A rubber track needs a small wheel to lead it from the front idler down to the first road wheel.

Take the wheel's inboard face as datum. Its axle carries two sealed 6005 bearings (25 x 47 x 12), at 0 to 12 and 84 to 96 mm. At 100 mm a cap closes the hub, with a spigot of 46.85 x 3.9 and six M4 screws on a 60 circle. The track is centred at 50 mm. Two rows of horns on its inner face, 44 mm wide over both and 18 high, pass through the wheel.

The road wheel, 128 in diameter, turns 113 mm from your axis; the idler, 180 in diameter, comes as near as 143. Landing on one front corner puts 3.8 kN on this wheel. Grit and water are constant. Yearly need: 400.

The horns must pass, so the wheel becomes two rims with a waist between. The gap of 54 mm leaves 5 each side of the horns, and the 52 mm waist leaves 1 mm under their tips. Each rim is 23 mm wide.

At 90 mm diameter, 4 mm remain to the road wheel and 8 to the idler at its nearest. Both bearing seats, 46.98 mm for a tight fit, lie inside the thick rims. The outer one is 16 deep, so the cap's spigot fits in front of the bearing. Between them the bore narrows to 41, which leaves shoulders for the bearings and a 5.5 mm wall at the waist.

I turn it from 6061-T6 to keep it light, and hard anodise it against grit. Six M4 holes, 12 deep, take the cap.

CAD program (FreeCAD, mm):

```python
"""Guide wheel."""

import math
import FreeCAD as App
import Part
from FreeCAD import Vector

WHEEL_W = 100
HORN_ROOM = 54
CAP_CIRCLE = 60
GUIDE_D = 90


def sin(degrees):
    return math.sin(math.radians(degrees))


def cos(degrees):
    return math.cos(math.radians(degrees))


def ring_of(d, count, start=0):
    """Points on a pitch circle."""
    return [(d / 2 * cos(start + 360 * k / count), d / 2 * sin(start + 360 * k / count)) for k in range(count)]


def turned(*corners):
    """The half section of a round piece: corners (diameter, z) or (diameter, z, chamfer)."""
    spots = [Vector(c[0] / 2, 0, c[1]) for c in corners]
    points = []
    for k, p in enumerate(spots):
        if len(corners[k]) > 2:
            for q in (spots[k - 1], spots[(k + 1) % len(spots)]):
                points.append(p + (q - p).normalize() * corners[k][2])
        else:
            points.append(p)
    return Part.Face(Part.makePolygon(points + [points[0]]))


def holes(z, points, d, depth):
    """Holes that go into a face. Those of a thread's size are tapped."""
    return [Part.makeCylinder(d / 2, depth, Vector(x, y, z - depth)) for x, y in points]


def twin_rims(d, waist):
    """Corners of two rims that straddle the track's guide horns."""
    a, b = (WHEEL_W - HORN_ROOM) / 2, (WHEEL_W + HORN_ROOM) / 2
    return [(d, 0, 2), (d, a), (waist, a), (waist, b), (d, b), (d, WHEEL_W, 2)]


d = GUIDE_D
waist = 52

seat = 46.98  # holds a 6005 tight
section = turned((seat, 0, 0.5), *twin_rims(d, waist), (seat, WHEEL_W, 0.5), (seat, WHEEL_W - 16), (41, WHEEL_W - 16), (41, 12), (seat, 12))
wheel = section.revolve(Vector(0, 0, 0), Vector(0, 0, 1), 360)

result = wheel.cut(holes(WHEEL_W, ring_of(CAP_CIRCLE, 6, 30), 4, 12))
Part.show(result)
```
